500 rings a year are needed to seal an electric cylinder against a chamber wall, near atmospheric pressure. The wall has a 60 mm hole and six M6 bolts on a 96 mm circle, and a 72 × 4 mm O-ring seals against it. Behind the ring is a flat adapter plate, 110 mm across, whose six M5 screws sit midway between the bolts and reach 7.5 mm forward. Through the centre passes a 60 mm nose sleeve. Its collar, 68 mm across and 3 mm thick, rests on the adapter plate and must be held there, sealed by a 60 × 2 mm O-ring in front of it.

The ring has to seal in two places and still seat flat on the adapter plate. I turn it from 6061 bar, 110 mm across and 8 mm thick, which gives the M5 screws their full 7.5 mm of thread.

The wall's O-ring lies in a groove from 72.4 to 82.8 mm across, 3 mm deep, so its cord is squeezed by 25 %. The groove leaves 3.3 mm to the bolt holes. It is milled in the same set-up as the bolt circle.

At the back, a recess 3.15 mm deep takes the 3 mm collar. The 0.15 mm of play makes sure that the ring meets the plate and not the collar. In front of the collar a smaller step leaves 1.5 mm for the 2 mm O-ring, which seals and also presses the collar back onto the plate.

The model, in CadQuery:

```python
"""Flange ring."""

import cadquery as cq

EDGE = 0.5  # lead-in and edge break
CLEARANCE = {2: 2.4, 3: 3.4, 4: 4.5, 5: 5.5, 6: 6.6}
FLANGE_D = 110
RING_T = 8
BOLT_CIRCLE, BOLTS, MOUNT_M, JOIN_M = 96, 6, 6, 5
FACE_GROOVE_D, FACE_GROOVE_W, FACE_GROOVE_DEPTH = 72.4, 5.2, 3
NOSE_D = 60
COLLAR_D = 68
COLLAR_T = 3
NOSE_GLAND_D = 65.4
NOSE_GLAND_H = 1.5
COLLAR_PLAY = 0.15  # the flange ring always seats on the adapter

RING_GLAND_AT, RING_RECESS_AT = RING_T - COLLAR_T - NOSE_GLAND_H, RING_T - COLLAR_T - COLLAR_PLAY
RING_OUTSIDE = [
    (FLANGE_D / 2 - EDGE, 0),
    (FLANGE_D / 2, EDGE),
    (FLANGE_D / 2, RING_T - EDGE),
    (FLANGE_D / 2 - EDGE, RING_T),
]
RECESS_R = (COLLAR_D + 0.4) / 2
RING_INSIDE = [
    (NOSE_D / 2 + 0.3, 0),
    (NOSE_D / 2, 0.3),
    (NOSE_D / 2, RING_GLAND_AT - 0.3),
    (NOSE_D / 2 + 0.3, RING_GLAND_AT),
    (NOSE_GLAND_D / 2, RING_GLAND_AT),
    (NOSE_GLAND_D / 2, RING_RECESS_AT - 0.2),
    (NOSE_GLAND_D / 2 + 0.2, RING_RECESS_AT),
    (RECESS_R, RING_RECESS_AT),
    (RECESS_R, RING_T - 0.3),
    (RECESS_R + 0.3, RING_T),
]

ring = (
    cq.Workplane("XZ")
    .polyline(RING_OUTSIDE + RING_INSIDE[::-1])
    .close()
    .revolve(360, (0, 0, 0), (0, 1, 0))
)

face_groove = (
    cq.Workplane("XY")
    .circle(FACE_GROOVE_D / 2 + FACE_GROOVE_W)
    .circle(FACE_GROOVE_D / 2)
    .extrude(FACE_GROOVE_DEPTH)
)
ring = ring.cut(face_groove)

ring = (
    ring.faces("<Z")
    .workplane(origin=(0, 0, 0))
    .polarArray(BOLT_CIRCLE / 2, 0, 360, BOLTS)
    .hole(CLEARANCE[MOUNT_M])
    .polarArray(BOLT_CIRCLE / 2, 180 / BOLTS, 360, BOLTS)
    .cskHole(JOIN_M, JOIN_M + 2 * EDGE, 90)
)

result = ring
```
